- Two of these, set back to back, cover the tilt drive between a robot's body and its head. Datum: the tilt axis along x at z 710, and the vertical axis.
- Inside: a gear of tip radius 28 round the tilt axis, out to x 33, and steel cheeks whose corners reach radius 27.9.
- Shaft: 8 mm, along the tilt axis, passes out on both sides.
- Head: its pocket turns 45° round the neck, at radius 33.5 and x ±40.
- Two 4.5 mm cables rise through the top and swing with the head.
- Grille below: top at z 638.5; screws at ±29.3/±41.8 (x/y). Its central hole of radius 44.5 and a slot out to x ±54.5 must be hidden.
- Keeps fingers off the gears.
- 40,000 a year.

The shaft runs through the neck, so a one-piece cover could not go on after it. Splitting at y 0 lets both halves close round the shaft. The drive's outline is taken as symmetrical, so one mould makes both.

There is little room between gear and head. An outside radius of 32 with a 2.2 mm wall leaves 1.8 mm to the gear and 1.5 mm to the head's pocket, but less at the roundings. The upright corners, of radius 5.8 inside, come within 0.8 mm of the gear's outer edge. Halfway round, the arc at the top bulges to radius 32.4, 1.1 mm from the pocket. Both still clear. ABS is stiff enough to keep fingers out.

The top follows the tilt axis in an arc, so the smallest gap to the head stays about the same at every tilt. A 30 mm wide window there runs from the seam down the arc and gives the cables room to swing. The shaft's hole is 9.5 mm, so nothing rubs.

A foot of radius 57.5, 3 mm thick at the seam, covers the grille's hole and slot and takes two screws. A slide in the mould forms its underside.

The part in CadQuery (millimetres):

```python
"""Neck half."""

import math
import cadquery as cq

WALL = 3
THIN = 2.5
DRAFT, FINE_DRAFT, SHUT_DRAFT = 1, 0.6, 4  # the last at openings where the halves of a mould shut on each other
MEDIUM = 2.9
CLEAR = {MEDIUM: 3.3}
SHAFT_D = 8
GRILLE_Z = 636
HINGE_Z = 710
NECK_X = 38.5
NECK_Y = 32
NECK_WALL = 2.2
NECK_FOOT_R = 58
NECK_WINDOW = (30, 26)
FAR = 500


def slope(degrees):
    return math.tan(math.radians(degrees))


def polar(r, degrees):
    return r * math.cos(math.radians(degrees)), r * math.sin(math.radians(degrees))


NECK_SCREWS = [polar(51, a) for a in (235, 305)]


def neck_body(inset, low, corner=8):
    x, y, top = NECK_X - inset, NECK_Y - inset, HINGE_Z + NECK_Y - inset
    side = (
        cq.Workplane("YZ", origin=(-NECK_X - 1, 0, 0))
        .polyline([(1, low), (1, top + 0.02), (-y, top - 0.4), (-y, low)])
        .close()
        .extrude(2 * NECK_X + 2)
        .edges("|X").edges("<Y").edges(">Z")
        .fillet(y - 1)
    )
    front_x = x - NECK_Y * slope(DRAFT)
    plan = (
        cq.Workplane("XY", origin=(0, 0, low))
        .polyline([(front_x, -y), (x, 1), (-x, 1), (-front_x, -y)])
        .close()
        .extrude(FAR)
    )
    if corner > inset:
        plan = plan.edges("|Z").edges("<Y").fillet(corner - inset)
    return side.intersect(plan)


foot = GRILLE_Z + THIN
wedge = (
    cq.Workplane("YZ", origin=(-FAR / 2, 0, 0))
    .polyline([
        (0, foot),
        (0, foot + WALL),
        (-NECK_FOOT_R, foot + WALL - NECK_FOOT_R * slope(FINE_DRAFT)),
        (-NECK_FOOT_R, foot),
    ])
    .close()
    .extrude(FAR)
    .intersect(cq.Workplane("XY", origin=(0, 0, foot)).circle(NECK_FOOT_R - 0.5).extrude(FAR))
)
other_half = cq.Workplane("XY").box(2 * FAR, FAR, 2 * FAR, centered=(True, False, False)).translate((0, -0.1, 0))

neck = neck_body(0, foot).union(wedge).cut(other_half)

# the hollow where the neck stands on its foot
neck = neck.edges(
    cq.selectors.BoxSelector(
        (-NECK_X - 1, -NECK_Y - 1, foot + 1),
        (NECK_X + 1, 1, foot + WALL + 1),
        boundingbox=True,
    )
).fillet(NECK_WALL / 2)

room = neck_body(NECK_WALL, foot - 1, NECK_WALL).edges("%ELLIPSE").fillet(NECK_WALL / 2)
neck = neck.cut(room.intersect(neck_body(NECK_WALL, foot - 1)))

shaft = (
    cq.Workplane("YZ", origin=(0, 0, HINGE_Z))
    .circle((SHAFT_D + 1.5) / 2)
    .extrude(NECK_X + 1, both=True)
)
neck = neck.cut(shaft)

# window for the head's cable
spread = NECK_Y * slope(SHUT_DRAFT)
window_back = cq.Sketch().rect(*NECK_WINDOW).vertices().fillet(3)
window_front = (
    cq.Sketch()
    .rect(NECK_WINDOW[0] + 2 * spread, NECK_WINDOW[1] + 2 * spread)
    .vertices()
    .fillet(3 + spread)
)
window = (
    cq.Workplane("XZ", origin=(0, 0, HINGE_Z + NECK_Y))
    .placeSketch(window_back, window_front.moved(cq.Location(cq.Vector(0, 0, NECK_Y))))
    .loft(ruled=True)
)
neck = neck.cut(window)

screws = (
    cq.Workplane("XY", origin=(0, 0, foot))
    .pushPoints(NECK_SCREWS)
    .circle(CLEAR[MEDIUM] / 2)
    .extrude(WALL + 1, both=True)
)
neck = neck.cut(screws)

result = neck
```
